This part carries a liquid line straight through an instrument panel. All positions run from the panel's front face, on one axis.

Behind it: a panel up to 4 mm thick with a 6.35 mm hole, a 1/4-28 UNF nut 3 mm thick, then soft tube of 1.59 mm bore, pushed on, then pulled with 30 N. Room ends at 15 mm.

In front: a female Luer. The standard wants a male tip of 3.925 to 3.990 mm, a 6% taper at least 7.5 mm long and a bore of 2.9 mm at most. A lock ring, drawn later to suit, snaps on from this end, pulls forward with 90 N and must not turn. Room is 18 mm long and 10.5 mm across.

Both joints must seal at 3 bar without added seals. Expect water, ethanol and dilute bleach. The passage must stay above 1 mm. We need 250,000 a year.

Two seals, a thread and a passage on one axis, at 250,000 a year, point to a single injection moulding. Polypropylene resists all three liquids.

Seams would leak, so unsplit sleeves form the barb and the Luer cone, and two side-opening halves form the rest of the outside. The cone is 3.96 mm at its tip and 8.1 mm long.

The stem behind the barb is 2.0 mm across round a 1.1 mm bore. Its 2.2 mm² carries 30 N at 14 MPa. That forces a large 2.5 mm crest.

The 8.6 mm shank takes panel and nut. A 5/16 inch hexagon covers the hole and spans 9.2 mm over its corners; pockets along the mould's opening thin it against sink.

The ring snaps over a 5.2 mm bead onto a 4.8 mm seat, and two keys stop it turning. The bead's face sees 29 MPa and needs testing.

Two drafted core pins meet at a 1.07 mm throat.

The model, in CadQuery:

```python
"""Body. X runs from the barb's tip toward the Luer; the panel's front face is at X = 13.4."""

import math
import cadquery as cq

LENGTH = 29.5  # along X, from the barb's tip
BARB_TIP_D = 1.65  # leaves a wall of 0.25 at the mouth
BARB_D = 2.5
BARB_L = 2.6
BARB_TIP_R = 0.1
STEM_D = 2.0
STEM_R = 0.1  # behind the barb, whose edge stays sharp
FLARE_X = 3.6
FLARE_BLEND_R = 2
FLARE_D = 2.4
FLARE_R = 0.3
SHANK_X = 4.8
ROOT_D = 5.2
PILOT_CHAMFER = 0.1
NECK_R = 0.7
CREST_D = 6.25  # class 2A: 6.160 to 6.325
PITCH_D = 5.69  # class 2A: 5.652 to 5.735
PITCH = 25.4 / 28
FLANK_ANGLE = 30
THREAD_X = 5.75  # middle of the first full crest
THREAD_START = 150  # degrees from +Y toward +Z
THREAD_ANGLE = 7 * 360 + 60
FADE_R = 1.6  # each end of the ridge curls into the shank on this radius
FADE_ANGLE = 90
HEX_X = 13.4
HEX_L = 3.1
HEX_AF = 7.94
HEX_FACE_D = 7.8
HEX_CHAMFER_ANGLE = 30
POCKET_W = 1.1
POCKET_L = 3.3
POCKET_R = 0.12
POCKET_DRAFT = 2
SIDE_POCKET_Y = 2.5  # inner wall
SIDE_POCKET_FLOOR = 0.95
RECESS_W = 1.5
RECESS_FLOOR = 1.5
COLLAR_D = 4.95
COLLAR_L = 1.4
COLLAR_RAMP = 0.3
COLLAR_R = 0.3
SEAT_D = 4.8
KEY_L = 1.2
KEY_H = 1.4
KEY_W = 1.0
BEAD_X = 20.2  # the square face that holds the ring
BEAD_D = 5.2
BEAD_L = 0.4
BEAD_BLEND_R = 0.5  # at both ends of the ramp
LUER_TIP_D = 3.96  # the middle of 3.925 to 3.990
LUER_TAPER = 0.06
LUER_L = 8.2
LUER_TIP_R = 0.2
BARB_BORE = 1.15
LUER_BORE = 2.6
BORE_DRAFT = 0.5
THROAT_X = SHANK_X
FUNNEL_L = 1.2
HEX_END = HEX_X + HEX_L
HEX_MID = HEX_X + HEX_L / 2
CORNER_R = HEX_AF / 2 / math.cos(math.radians(30))
THREAD_L = THREAD_ANGLE / 360 * PITCH
FLANK_SLOPE = math.tan(math.radians(FLANK_ANGLE))
CREST_W = PITCH / 2 - (CREST_D - PITCH_D) * FLANK_SLOPE
BORE_TAPER = 2 * math.tan(math.radians(BORE_DRAFT))
THROAT_D = BARB_BORE - BORE_TAPER * THROAT_X
FUNNEL_D = LUER_BORE - BORE_TAPER * (LENGTH - THROAT_X - FUNNEL_L)


def thread_ridge():
    """The thread's ridge, with its foot sunk into the shank and both ends faded out."""
    crest, foot = CREST_D / 2, ROOT_D / 2 - 0.05
    foot_w = CREST_W + 2 * (crest - foot) * FLANK_SLOPE
    path = cq.Wire.makeHelix(PITCH, THREAD_L, foot)
    ridge = (
        cq.Workplane("XZ")
        .polyline([(foot, -foot_w / 2), (crest, -CREST_W / 2), (crest, CREST_W / 2), (foot, foot_w / 2)])
        .close()
        .sweep(path, isFrenet=True)
    )
    first = ridge.faces("%PLANE").faces("<Z").val()
    last = ridge.faces("%PLANE").faces(">Z").val()
    up = cq.Vector(0, 0, 1)
    pivot = cq.Vector(crest - FADE_R, 0, 0)
    end_angle = math.radians(THREAD_ANGLE)
    end_pivot = cq.Vector(pivot.x * math.cos(end_angle), pivot.x * math.sin(end_angle), 0)
    fade_in = cq.Solid.revolve(first, FADE_ANGLE, pivot, pivot - up)
    fade_out = cq.Solid.revolve(last, FADE_ANGLE, end_pivot, end_pivot + up)
    ridge = ridge.union(cq.Workplane(obj=fade_in)).union(cq.Workplane(obj=fade_out))
    place = cq.Location(cq.Plane.named("YZ", (THREAD_X, 0, 0)))
    turn = cq.Location((0, 0, 0), (0, 0, 1), THREAD_START)
    return cq.Workplane(obj=ridge.val().moved(place * turn))


def pocket(width, floor):
    """The room of one pocket, drafted from the top flat down to a floor with rounded corners."""
    return (
        cq.Workplane("XY", origin=(0, 0, HEX_AF / 2))
        .rect(width, POCKET_L)
        .extrude(floor - HEX_AF / 2, taper=POCKET_DRAFT)
        .edges("not >Z")
        .fillet(POCKET_R)
    )


def bore():
    """The room of the passage, from mouth to mouth."""
    wall = [(LENGTH, LUER_BORE / 2), (THROAT_X + FUNNEL_L, FUNNEL_D / 2), (THROAT_X, THROAT_D / 2), (0, BARB_BORE / 2)]
    return (
        cq.Workplane("XY")
        .polyline([(0, 0), (LENGTH, 0), *wall])
        .close()
        .revolve(360, (0, 0, 0), (1, 0, 0))
    )


def ring_edge(part, x, radius):
    """The round edge of the given radius that lies at x."""
    return part.edges("%CIRCLE").filter(
        lambda e: abs(e.Center().x - x) < 1e-3 and abs(e.radius() - radius) < 1e-3
    )


thread, passage = thread_ridge(), bore()
plain, wide = pocket(POCKET_W, SIDE_POCKET_FLOOR), pocket(RECESS_W, RECESS_FLOOR)

# Hexagon, chamfered on both sides
rim = HEX_FACE_D / 2
peak = rim + HEX_L / 2 / math.tan(math.radians(HEX_CHAMFER_ANGLE))
chamfers = (
    cq.Workplane("XY")
    .polyline([(HEX_X, 0), (HEX_END, 0), (HEX_END, rim), (HEX_MID, peak), (HEX_X, rim)])
    .close()
    .revolve(360, (0, 0, 0), (1, 0, 0))
)
body = (
    cq.Workplane("YZ", origin=(HEX_X, 0, 0))
    .polygon(6, 2 * CORNER_R)
    .extrude(HEX_L)
    .intersect(chamfers)
)

# A pocket in each flat
side_y = SIDE_POCKET_Y + POCKET_L / 2
for y in (-side_y, 0, side_y):
    room = plain.translate((HEX_MID, y, 0))
    body = body.cut(room).cut(room.rotate((0, 0, 0), (1, 0, 0), 180))

# One side pocket widens in a step
body = body.cut(wide.translate((HEX_MID, side_y, 0)))

# The round body; its shank is the floor of the two middle pockets
tip, stem, waist, flare = (0, BARB_TIP_D / 2), (BARB_L, STEM_D / 2), (FLARE_X, STEM_D / 2), (SHANK_X, FLARE_D / 2)
ramp_top, ramp_foot = (BEAD_X + BEAD_L, BEAD_D / 2), (LENGTH - LUER_L, (LUER_TIP_D + LUER_TAPER * LUER_L) / 2)
pilot, nose = (SHANK_X, ROOT_D / 2), (LENGTH, LUER_TIP_D / 2)
collar_end = HEX_END + COLLAR_L
barb = [tip, (BARB_L, BARB_D / 2), stem, waist, flare]
shank = [pilot, (HEX_END, ROOT_D / 2)]
seat = [(HEX_END, COLLAR_D / 2), (collar_end, COLLAR_D / 2), (collar_end + COLLAR_RAMP, SEAT_D / 2)]
bead = [(BEAD_X, SEAT_D / 2), (BEAD_X, BEAD_D / 2), ramp_top, ramp_foot]
outline = cq.Sketch().polygon([(0, 0), *barb, *shank, *seat, *bead, nose, (LENGTH, 0), (0, 0)])
radii = {tip: BARB_TIP_R, stem: STEM_R, waist: FLARE_BLEND_R, flare: FLARE_R, ramp_top: BEAD_BLEND_R, ramp_foot: BEAD_BLEND_R, nose: LUER_TIP_R}
for corner, radius in radii.items():
    outline = outline.reset().vertices(cq.selectors.NearestToPointSelector(corner)).fillet(radius)
outline = outline.reset().vertices(cq.selectors.NearestToPointSelector(pilot)).chamfer(PILOT_CHAMFER).reset()
body = body.union(cq.Workplane("XY").placeSketch(outline).revolve(360, (0, 0, 0), (1, 0, 0)))
body = ring_edge(body, HEX_X, ROOT_D / 2).fillet(NECK_R)
body = ring_edge(body, HEX_END, COLLAR_D / 2).fillet(COLLAR_R)
body = body.union(thread)

# Two keys in front of the hexagon, in line with its corners
key = (
    cq.Workplane("XY")
    .polyline([(HEX_END, SEAT_D / 2), (HEX_END + KEY_L, SEAT_D / 2), (HEX_END, SEAT_D / 2 + KEY_H)])
    .close()
    .extrude(KEY_W / 2, both=True)
)
body = body.union(key).union(key.mirror("XZ"))

result = body.cut(passage)
```
